Removable panels form the top of a 30 t load platform, and this is their upper plate; 200 a year. Each lies in an opening of 940 x 1,080 mm on ledges 8 mm below the platform's top, with four M8 threads on 820 x 1,030 mm. The free span between the beams is up to 790 x 980. A rack's pad may set 73.6 kN on 200 x 200 mm anywhere on it. A 12 mm stiffening plate is welded under the free span and works together with it. The top must be flush, since racks are set down on it. Panels come off by crane for battery service, and rain falls on them.

The ledges set the thickness: 8 mm brings the plate level with its surroundings. Alone it couldn't bear the pad, but welded to the 12 mm stiffener it forms a 20 mm section over the span. The estimate is 300 MPa under a pad, close to what S355 allows, so a panel is to be load-tested first.

At 934 x 1,074 the plate leaves 3 mm all round, enough to drop a heavy panel in from a crane. It weighs 0.934 x 1.074 x 0.008 x 7,850 = 63 kg.

With its stiffener, some 70 kg more, a panel comes to about 130 kg, and the crane needs something to hold it by: the four screw holes have no thread, and no hook gets into a 3 mm gap. So there are four M12 threads for lifting eyes, on 520 x 520 mm about the plate's middle. Even two of the eyes would carry the panel, at 65 kg each, where an M12 eye bolt takes 240 kg on slings at 45 degrees. The plate's 8 mm alone would give a thread less than five turns. It is therefore only drilled 10.2 mm here, and once the stiffener is welded on, the holes are drilled on through it and tapped 20 mm deep through both. The stiffener is solid at these four points, and has to stay so. Set screws M12 x 16, sunk 2 mm below the top, close the threads in use, with a soft threadlocker so that none drops onto the battery. The panel for the load test has the threads too.

It is laser cut, then drilled and countersunk in a jig for four M8 screws that sit flush. They only hold the panel in place, as the load goes straight down into the ledges. The rim is chamfered 0.5 mm, top and bottom, for the hands that guide it. The gap lets rain through, so the space below has to drain.

The part in build123d (millimetres):

```python
"""Deck plate."""

from collections import namedtuple
from build123d import *

EDGE_BREAK = 0.5  # a dressed plate has this chamfer on the cut edges that a hand meets
DECK_W = 2180
DECK_L = 6000
BORDER = 100
LID_T = 8
LID_GAP = 3
LID_ROWS = 5
ROW = (DECK_L - BORDER) / LID_ROWS
OPENING = ((DECK_W - 3 * BORDER) / 2, ROW - BORDER)
LID_SCREW = (OPENING[0] / 2 - 60, OPENING[1] / 2 - 25)
LID_EYE, EYE_CORE = (260, 260), 10.2  # for lifting eyes: M12 is tapped through plate and stiffener once they are welded
CLEAR = {3: 3.4, 4: 4.5, 5: 5.5, 6: 6.6, 8: 9, 10: 11, 12: 13.5, 16: 17.5, 20: 22}
CUT = Mode.SUBTRACT
DOWNWARD = (Align.CENTER, Align.CENTER, Align.MAX)
Holes = namedtuple("Holes", "face spots d depth pitch blind sink")


def sides(v):
    return (-v, v)


def corners(x, y, about=(0, 0)):
    return [(about[0] + i, about[1] + j) for i in sides(x) for j in sides(y)]


def top(z):
    return Plane.XY.offset(z)


def drilled(face, spots, d, depth, sink=0):
    return Holes(face, spots, d, depth, 0, False, sink)


def cut_holes(patterns):
    """Drilled, countersunk and tapped holes; a blind one is drilled three pitches past its thread."""
    for p in patterns:
        with Locations(p.face), Locations(*p.spots):
            Cylinder(p.d / 2, p.depth, align=DOWNWARD, mode=CUT)
            if p.sink:
                Cone(0, p.sink / 2, p.sink / 2, align=DOWNWARD, mode=CUT)
            if p.blind:
                core, deep = (p.d - p.pitch) / 2, p.depth + 3 * p.pitch
                Cylinder(core, deep, align=DOWNWARD, mode=CUT)
                with Locations((0, 0, -deep)):
                    Cone(0, core, 0.6 * core, align=DOWNWARD, mode=CUT)


def plate_faces(plate):
    """The underside and the top of a flat plate."""
    level = plate.faces().filter_by(Plane.XY).sort_by(Axis.Z)
    return [level[0], level[-1]]


def rim_edges(faces):
    return ShapeList(edge for face in faces for edge in face.outer_wire().edges())


LID_HOLES = [drilled(top(LID_T), corners(*LID_SCREW), CLEAR[8], LID_T, sink=18), drilled(top(LID_T), corners(*LID_EYE), EYE_CORE, LID_T)]
dressed = True

with BuildPart() as lid:
    with BuildSketch():
        RectangleRounded(OPENING[0] - 2 * LID_GAP, OPENING[1] - 2 * LID_GAP, 4)
    extrude(amount=LID_T)
    if dressed:
        chamfer(rim_edges(plate_faces(lid)), EDGE_BREAK)
    cut_holes(LID_HOLES)

result = lid.part
```
